Six of these a year hold a carousel's top disc and lower ring 50 mm apart, standing radially between its grippers. Both plates are 4 mm thick with 6.2 x 3.2 mm slots: two in the disc, centred 141 and 166 mm from the axis, and one in the ring at 167 mm, while twelve bolts elsewhere tie the plates together, each with a 54 mm shoulder that reaches from the disc's upper face to the ring's. Fixed machinery inside the carousel reaches out to 137 mm radius, or 139 mm once its gearbox has been slid fully out to tighten a worn chain, and its outermost parts stop 6 mm below the disc. A finger caught between it and a passing standoff needs 25 mm; lettuce juice and water reach everything.

A flat plate on edge does this job, laser-cut from 3 mm steel to suit the slots, then tumbled and painted. The bolts keep the plates from parting, though they do not squeeze the standoff, so tabs alone hold it: 6 mm wide and 4 mm long, flush with the outer faces of disc and ring.

The upright is 8 mm wide, from 164 to 172 mm radius. Its inner edge therefore passes the fixed parts with 25 mm to spare even when the gearbox is slid fully out. An edge at 162 mm would do while the chain is new, but would then leave only 23 mm, 2 mm too little for a finger. The slot at 141 mm lies inside that finger space, so it is reached by a toe only 3 mm high, flat under the disc, where it leaves the space below open. The toe's end is cut at 45°, and a 4 mm radius blends it into the upright. At the foot, the tab is in line with the upright's inner edge, so the upright stands on the ring only by the 2 mm outside the tab: nearly 6 mm² of mild steel, which bears over 1 kN before it yields.

The model, in build123d:

```python
"""Indexer standoff, lying flat: x is the radius from the carousel's axis, y the height above the lower ring's upper face."""

from build123d import *

PLATE_T, DISC_T = 3, 4
DISC_TOP = 353
PIVOT_BOLT_L = 54
RIB_OUT, RIB_TAB_W, RIB_TOP_TABS = 172, 6, (141, 166)
RIB_IN, RIB_FOOT_TAB = 164, 167  # a finger's 25 from the fixed parts, even with the gearbox slid fully out
RIB_TOE_IN, RIB_TOE_H, RIB_BLEND_R = 137, 3, 4  # the toe lies flat under the disc, 3 above the outermost fixed parts
DISC_Z = DISC_TOP - DISC_T
RING_TOP = DISC_TOP - PIVOT_BOLT_L
RIB_H = DISC_Z - RING_TOP

with BuildPart() as rib:
    with BuildSketch() as outline:
        toe = RIB_H - RIB_TOE_H
        Polygon((RIB_IN, 0), (RIB_OUT, 0), (RIB_OUT, RIB_H), (RIB_TOE_IN, RIB_H), (RIB_TOE_IN + RIB_TOE_H, toe), (RIB_IN, toe), align=None)
        fillet(outline.vertices().sort_by_distance((RIB_IN, toe))[0], RIB_BLEND_R)
        with Locations(*[(r, RIB_H + DISC_T / 2) for r in RIB_TOP_TABS], (RIB_FOOT_TAB, -DISC_T / 2)):
            Rectangle(RIB_TAB_W, DISC_T)
    extrude(amount=PLATE_T / 2, both=True)

result = rib.part
```
